A workshop press of 78 kg stands on two of these, one under each upright, and they keep it from falling forward. Heights are from the floor and distances from the upright's centre line. The upright's flat outer face is 100 mm wide and ends 8 mm above the floor; two M12 bolts go through it at 28 mm, 23 mm either side. A brace is bolted on at each side, also M12, at 28 mm height and 120 mm out.

The user pulls the handle with up to 330 N, half of it horizontal, at 1.52 m height and 0.47 m ahead of centre. With 100 kg of work on the press as well, allow 1 kN on the front tip of one foot. There is 700 mm of floor front to back, it is concrete, and garages use M10 anchors. Yearly need: 6,000.

A sawn length of S235 angle, 45 x 45 x 3 mm, gives a leg to bolt against the upright and a leg to lie on the floor. It is drilled in a jig and powder-coated.

I make it 600 mm long. The press then resists tipping with 78 × 9.81 × 0.3 = 230 N m, less than the handle can apply. Using the whole 700 mm would give 268 against about 285 N m, so length alone can't solve it. Two 11 mm anchor holes do, 80 mm either side of centre, where the upright leaves room for a drill.

With 1 kN on the tip, the overhang beyond the brace bolt is 180 mm. Simple bending gives about 160 MPa at that hole, under the 235 MPa yield. The angle's inner radius ends 7.5 mm above the floor, so the upright clears it. Bolt holes are 13.5 mm.

The part in build123d (millimetres):

```python
"""Foot. Lies along y, its heel on the axis."""

from build123d import *

M12_HOLE = 13.5
M10_HOLE = 11
FOOT_L, FOOT_LEG, FOOT_T, FOOT_ROOT_R = 600, 45, 3, 4.5
FOOT_BOLT_Y, FOOT_BOLT_Z = 23, 28
ANCHOR_X, ANCHOR_Y = 25, 80  # the user's M10 floor anchors hold the press against a full pull on the raised handle
BRACE_FOOT_Y = 120
SIDES = (-1, 1)


def foot_section():
    """An equal angle with its heel at the origin."""
    with BuildSketch() as section:
        Polygon((0, 0), (FOOT_LEG, 0), (FOOT_LEG, FOOT_T), (FOOT_T, FOOT_T), (FOOT_T, FOOT_LEG), (0, FOOT_LEG), align=None)
        fillet(section.vertices().sort_by_distance((FOOT_T, FOOT_T, 0))[0], FOOT_ROOT_R)
    return section.sketch


with BuildPart() as foot:
    extrude(Plane.XZ * foot_section(), FOOT_L / 2, both=True)
    with BuildSketch(Plane.YZ):
        with Locations([(s * y, FOOT_BOLT_Z) for s in SIDES for y in (FOOT_BOLT_Y, BRACE_FOOT_Y)]):
            Circle(M12_HOLE / 2)
    extrude(amount=FOOT_T, mode=Mode.SUBTRACT)
    with Locations([(ANCHOR_X, s * ANCHOR_Y) for s in SIDES]):
        Hole(M10_HOLE / 2)

result = foot.part
```
